People will trip over the cords of this floor-standing ride, so design the anchor that holds them where they leave its base plate. It should stand a 100 N pull. The datum is the plate's top face, 9 mm inside the rim, on the cords' centre line. The two cords lie side by side in a rubber sleeve, 20.4 wide and 6.9 high together, on the floor of a steel duct 8.5 mm below the datum. The duct is 22 mm wide inside and open upward here. Two M4 threads wait in the plate, 21 mm to each side and 2 mm inward. The venue's floor is 11 mm below the datum, and a turning rim passes 8 mm above it. A rubber underlay sticks out 8 mm beyond the plate, but has a notch 60 mm wide here, centred on the cords. Outside the plate the cords may be tugged sideways. We need 30 a year.

The shape has a tongue below, two cheeks and rounded outlets, and a mould for 30 a year would never pay. It is printed in PA12 powder, lid down.

The tongue reaches 2.2 mm below the plate's top. That leaves 6.3 mm over the duct's floor for a sleeve 6.9 mm high, so the cords are squeezed by 0.6 mm along a short flat. Whether that holds 100 N has to be tested.

The lid is 4 mm thick, which keeps 4 mm clear of the turning rim; countersunk screws add nothing to its height. It is 56 mm wide, to take the screws beside the duct. Outside the plate's edge two cheeks reach down 10 mm, 1 mm short of the floor, and guide the sleeve in a 21 mm gap. Their outlets are rounded to 12 mm, so that a sideways tug bends the cords gently. The lid's lower edge is rounded to 3 mm over its whole width. With a rounding over the 21 mm gap alone, it would be square over the two outlets, 12 mm to each side, and a tug sideways and up would drag the cords across it. The cheeks end 0.5 mm behind the lid's edge, so that the rounding runs past them unbroken.

CAD program (OpenSCAD, mm):

```openscad
// Cord clamp. Origin on the plate, over the duct's mouth. Its tongue presses the sleeved cables on the duct's floor; its cheeks and rounded lid lead them out.

$fn = 96;
eps = 0.01;

BOTH = [-1, 1];
SCREW_D = 4;
CLEAR = 4.5;
SUNK = 2.24;  // head of an ISO 10642 screw, in diameters
PLATE_D = 1500;
PLATE_T = 5;
UNDERLAY_T = 6;
PLATE_Z = UNDERLAY_T + PLATE_T;
DUCT_TUBE = [25, 10, 1.5];
DUCT_Y = [22, 741];
DUCT_Z = PLATE_Z - DUCT_TUBE[1] / 2;
FLAT_T = 5.5;
SHEATH_T = 0.7;
CORD_Z = DUCT_Z - DUCT_TUBE[1] / 2 + DUCT_TUBE[2] + SHEATH_T + FLAT_T / 2;

// the clamp at the duct's mouth takes every pull on them
CLAMP_W = 56;
CLAMP_Y = [-10, 23];
CLAMP_T = 4;
CLAMP_WAY = 21;
CLAMP_BITE = 0.6;
CLAMP_FLARE = 12;
CLAMP_ROUND = 3;
CLAMP_SCREWS = [for (s = BOTH) [s * 21, -2]];

CLAMP_LOW = CORD_Z + FLAT_T / 2 + SHEATH_T - CLAMP_BITE - PLATE_Z;
CLAMP_RIM = PLATE_D / 2 + 0.5 - DUCT_Y[1];
CLAMP_TONGUE = [[-5, 0], [-3.5, CLAMP_LOW], [4, CLAMP_LOW], [CLAMP_RIM, CLAMP_LOW + 1.5]];
CHEEK_W = (CLAMP_W - CLAMP_WAY) / 2;

function arc(centre, r, from, to, n = $fn / 4) =
    [for (i = [0:n]) let (a = from + (to - from) * i / n) centre + r * [cos(a), sin(a)]];

// A countersunk clearance hole down from z = 0.
module sunk(depth) {
    r = CLEAR / 2;
    head = SUNK * SCREW_D / 2;
    rotate_extrude()
        polygon([[0, eps], [0, -depth - eps], [r, -depth - eps], [r, r - head], [head, 0], [head, eps]]);
}

// The lid and tongue from the side, y across and z up.
module side() {
    rise = atan2(-CLAMP_LOW - 1.5, CLAMP_Y[1] - CLAMP_RIM);  // of the lid's underside, towards its edge
    centre = [CLAMP_Y[1] - CLAMP_ROUND, CLAMP_ROUND * (1 / cos(rise) - tan(rise))];
    polygon(concat(
        [[CLAMP_Y[0], 0]],
        CLAMP_TONGUE,
        arc(centre, CLAMP_ROUND, rise - 90, 0),
        [[CLAMP_Y[1], CLAMP_T], [CLAMP_Y[0], CLAMP_T]]
    ));
}

// One cheek from above, flared at its inner outlet corner.
module plan() {
    end = CLAMP_Y[1] - 0.5;  // the cheeks end 0.5 behind the lid's edge
    polygon(concat(
        [[CLAMP_WAY / 2, CLAMP_RIM], [CLAMP_W / 2, CLAMP_RIM], [CLAMP_W / 2, end]],
        arc([CLAMP_WAY / 2 + CLAMP_FLARE, end - CLAMP_FLARE], CLAMP_FLARE, 90, 180)
    ));
}

module clamp() {
    difference() {
        union() {
            difference() {
                // the lid's rounded edge runs over both outlets too
                rotate([90, 0, 90])
                    linear_extrude(CLAMP_W, center = true)
                        side();
                // room for the plate, beside the tongue
                for (m = [0, 1])
                    mirror([m, 0, 0])
                        translate([CLAMP_WAY / 2, CLAMP_Y[0] - eps, -DUCT_TUBE[1]])
                            cube([CHEEK_W + eps, CLAMP_RIM - CLAMP_Y[0] + eps, DUCT_TUBE[1]]);
            }
            for (m = [0, 1])
                mirror([m, 0, 0])
                    translate([0, 0, -DUCT_TUBE[1]])
                        linear_extrude(DUCT_TUBE[1] + CLAMP_T / 2)  // up into the lid, to meet its rounding
                            plan();
        }
        for (p = CLAMP_SCREWS)
            translate([p[0], p[1], CLAMP_T])
                sunk(CLAMP_T);
    }
}

clamp();
```
